- Joins the upright mast of an indoor robot to the deck of its base.
- Datum: the mast's axis on the deck's top face, y to the rear.
- Above: the mast, a steel tube 40 square, with four upright ribs, 4 thick, that run from the middle of its faces out to 60 from the axis.
- Below: a 4 mm deck with M8 threads at (±50, ±50). The mast must come off for repair.
- Behind: the battery lifts out past y = 68.
- Load: a visitor shoves the head backward with 100 N, 1155 above the deck.
- 120 needed a year.

The shove gives 100 N × 1.155 m = 116 N m. Over the 100 pitch of the screws that is 1160 N, or 580 N in each of two.

A flat plate welded under the tube takes this simply, so it is S235, laser-cut, 6 thick. Leaving the ribs out of the sum, the plate bends at the tube's face with 1160 N × 30 mm = 35 N m. Over 130 × 6 that is about 45 MPa.

A square of 130 carries the ribs to their full length and leaves 15 from each screw's centre to the edge. It ends at y = 65, so the battery still passes. The corners are rounded by 12. Four holes of 9 take the M8 screws from above, beside the ribs, where a key reaches them. There is also a 25 hole in the middle. The foot is powder coated together with the welded mast.

CAD program (OpenSCAD, mm):

```openscad
// Mast foot.

$fn = 96;

FOOT = 130;
FOOT_T = 6;
FOOT_R = 12;
FOOT_PITCH = 100;
PORT_D = 25;
CLEAR_8 = 9;

module rounded_square(size, r) {
    offset(r) square(size - 2 * r, center = true);
}

// Round holes on the corners of a square.
module holes(pitch, d) {
    for (x = [-1, 1], y = [-1, 1])
        translate([x * pitch / 2, y * pitch / 2]) circle(d = d);
}

linear_extrude(FOOT_T)
    difference() {
        rounded_square(FOOT, FOOT_R);
        holes(FOOT_PITCH, CLEAR_8);
        circle(d = PORT_D);
    }
```
